- The tongue of a friction hinge that joins a manikin's finger or thumb to its wooden palm. It stays in the palm; the digit turns on it by up to 108°.
- Datum: the pin's axis. The pin is 3.0 mm thick, fixed in the digit, and turns in this part.
- Digit: a ball of 6.25 to 7.5 mm radius with a slot 4.0 mm wide. The slot's root is 7.5 mm or more above the pin, with corners of 1.6 mm radius or more. Its mouth flares 30° over 1.2 mm.
- A 5 × 1.5 mm O-ring round the pin must press on one cheek, squeezed 20%.
- Palm: room from 6 mm in front of the pin to 9 mm behind, 6 mm thick, down to 27 mm. The ball's cup takes the first 8 mm. The pocket is milled, so its corners are round.
- Sideways moment at the pin: 1,510 N·mm.
- Indoors, 30–70% humidity. 3,000 a year.

The slot allows only a thin blade, so strength decides the material. The blade is 3.8 mm thick, with a 3.2 mm eye and a ring groove 1.0 mm deep. With the disc's rounded edge, that leaves a section modulus of about 18.5 mm³ and at most 82 MPa under the sideways moment. PBT with 30% glass bears about 130 and hardly swells. At 3,000 a year a mould pays, and it forms groove, eye and keys in one shot.

The groove's floor lies 1.2 mm from the cheek, which squeezes the 1.5 mm ring by 20%. The disc's rounded edge clears the corners of the slot's root.

Below, the blade thickens through 1 mm radii into a tenon of 13 × 5.5 mm, ending 26 mm under the pin. A heel widens it backward, to make up for the groove. Two 5 mm holes let epoxy lock it, and ribs 0.1 mm high centre it and leave a path for air. Eye and holes have 2° draft from the middle plane. A small bead sits on the front of the neck.

The part in FreeCAD (millimetres):

```python
"""Root leaf."""

import math
import FreeCAD as App
import Part
from FreeCAD import Vector

SLOT_W = 4.0
LEAF_PLAY = 0.2  # between the blade's grooved face and its cheek; the plain face rubs on the other
LEAF_DRAFT = 2  # degrees
BLADE_R, BLADE_ROOT_R = 7.3, 1.0  # the blade clears the largest ball, and thickens through this radius
NECK_R = 2.0  # between disc and tenon
# in the palm
radius, front, back, thick, end = 6.75, 5, 8, 5.5, 26
edge, corner, key_d, keys, ribs = 2.7, 2.8, 5, (13, 20), (6.4, 12)
HEEL_R = 12  # a root leaf widens backward through this radius, to make up for its ring's groove
BEAD_R, BEAD_H, BEAD_DROP = 1.5, 0.5, 7
RIB_W, RIB_H = 0.8, 0.1  # air and spare epoxy rise between the ribs into the open cup
RING_CORD = 1.5
RING_SQUEEZE = 0.2  # 19 N and 60 N mm of friction, 32 at the loosest; the longest finger's weight asks 8 N mm
GROOVE_BORE, GROOVE_D, GROOVE_CORNER = 5.1, 9.0, 0.5
EYE_D = 3.2  # the pin turns freely in the leaf
RING_FLOOR = SLOT_W / 2 - RING_CORD * (1 - RING_SQUEEZE)


def arc(x, y, z, r, start, stop):
    """Arc about (x, y, z), seen along the pin; angles in radians from +y towards +z."""
    angles = (start, (start + stop) / 2, stop)
    return Part.Arc(*[Vector(x, y + r * math.cos(a), z + r * math.sin(a)) for a in angles])


def leaf_outline(x):
    """Seen along the pin: a disc on its tenon, with a neck in front, and behind a heel."""
    turn = math.acos((HEEL_R - back) / (HEEL_R - radius))
    heel_y = (radius - HEEL_R) * math.cos(turn)
    heel_z = (radius - HEEL_R) * math.sin(turn)
    neck_y = -front - NECK_R
    neck_z = -math.sqrt((radius + NECK_R) ** 2 - neck_y ** 2)
    neck_turn = math.atan2(-neck_z, -neck_y)

    disc = arc(x, 0, 0, radius, turn, math.pi + neck_turn)
    neck = arc(x, neck_y, neck_z, NECK_R, neck_turn, 0)
    front_corner = arc(x, corner - front, corner - end, corner, math.pi, 1.5 * math.pi)
    back_corner = arc(x, back - corner, corner - end, corner, 1.5 * math.pi, 2 * math.pi)
    heel = arc(x, heel_y, heel_z, HEEL_R, 0, turn)
    curves = [
        disc,
        neck,
        Part.LineSegment(Vector(x, -front, neck_z), Vector(x, -front, corner - end)),
        front_corner,
        Part.LineSegment(Vector(x, corner - front, -end), Vector(x, back - corner, -end)),
        back_corner,
        Part.LineSegment(Vector(x, back, corner - end), Vector(x, back, heel_z)),
        heel,
    ]
    return Part.Wire([c.toShape() for c in curves])


def slot(x, y, z, length, width):
    """Upright slot with round ends, centred on (x, y, z)."""
    r, half = width / 2, (length - width) / 2
    curves = [
        arc(x, y, z + half, r, 0, math.pi),
        Part.LineSegment(Vector(x, y - r, z + half), Vector(x, y - r, z - half)),
        arc(x, y, z - half, r, math.pi, 2 * math.pi),
        Part.LineSegment(Vector(x, y + r, z - half), Vector(x, y + r, z + half)),
    ]
    return Part.Wire([c.toShape() for c in curves])


middle, blade = (back - front) / 2, BLADE_R + BLADE_ROOT_R

# disc and tenon
piece = Part.Face(leaf_outline(-thick / 2)).extrude(Vector(thick, 0, 0))
piece = piece.makeFillet(edge, [e for e in piece.Edges if abs(e.CenterOfMass.x) > thick / 2 - 1e-4])
bead = Part.makeSphere(BEAD_R, Vector(0, BEAD_R - BEAD_H - front, -BEAD_DROP))
piece = piece.fuse(bead).removeSplitter()

for side, play in ((1, LEAF_PLAY), (-1, 0)):
    # blade, thinned to the slot; a heel is thinned with it, for the shoulder to pass
    x = side * (SLOT_W / 2 - play)
    sides = Part.makePolygon([
        Vector(x, 0, -blade),
        Vector(x, 2 * blade, -blade),
        Vector(x, 2 * blade, blade),
        Vector(x, 0, blade),
    ])
    round_end = arc(x, 0, 0, blade, math.pi / 2, 1.5 * math.pi).toShape()
    thinning = Part.Face(Part.Wire([round_end] + sides.Edges)).extrude(Vector(side * thick, 0, 0))
    thinning = thinning.makeFillet(BLADE_ROOT_R, [e for e in thinning.Edges if abs(e.CenterOfMass.x - x) < 1e-4])
    piece = piece.cut(thinning)

    # ribs
    z = -(keys[0] + keys[-1]) / 2
    for y in (middle - ribs[0] / 2, middle + ribs[0] / 2):
        foot = slot(side * thick / 2, y, z, ribs[1], RIB_W)
        crest = slot(side * (thick / 2 + RIB_H), y, z, ribs[1] - 2 * RIB_H, RIB_W - 2 * RIB_H)
        piece = piece.fuse(Part.makeLoft([foot, crest], True, True))

    # eye and glue keys, cored from both halves of the mould
    widening = thick * math.tan(math.radians(LEAF_DRAFT))
    for r, y, z in [(EYE_D / 2, 0, 0)] + [(key_d / 2, middle, -depth) for depth in keys]:
        piece = piece.cut(Part.makeCone(r, r + widening, thick, Vector(0, y, z), Vector(side, 0, 0)))

# groove for the friction ring, with a rounded floor
floor = Vector(RING_FLOOR, 0, 0)
narrowing = RING_CORD * math.tan(math.radians(LEAF_DRAFT))
groove = Part.makeCone(GROOVE_D / 2 - narrowing, GROOVE_D / 2, RING_CORD, floor, Vector(1, 0, 0))
groove = groove.cut(Part.makeCone(GROOVE_BORE / 2 + narrowing, GROOVE_BORE / 2, RING_CORD, floor, Vector(1, 0, 0)))
groove = groove.makeFillet(GROOVE_CORNER, [e for e in groove.Edges if abs(e.CenterOfMass.x - RING_FLOOR) < 1e-4])
piece = piece.cut(groove)

result = piece.removeSplitter()
Part.show(result)
```
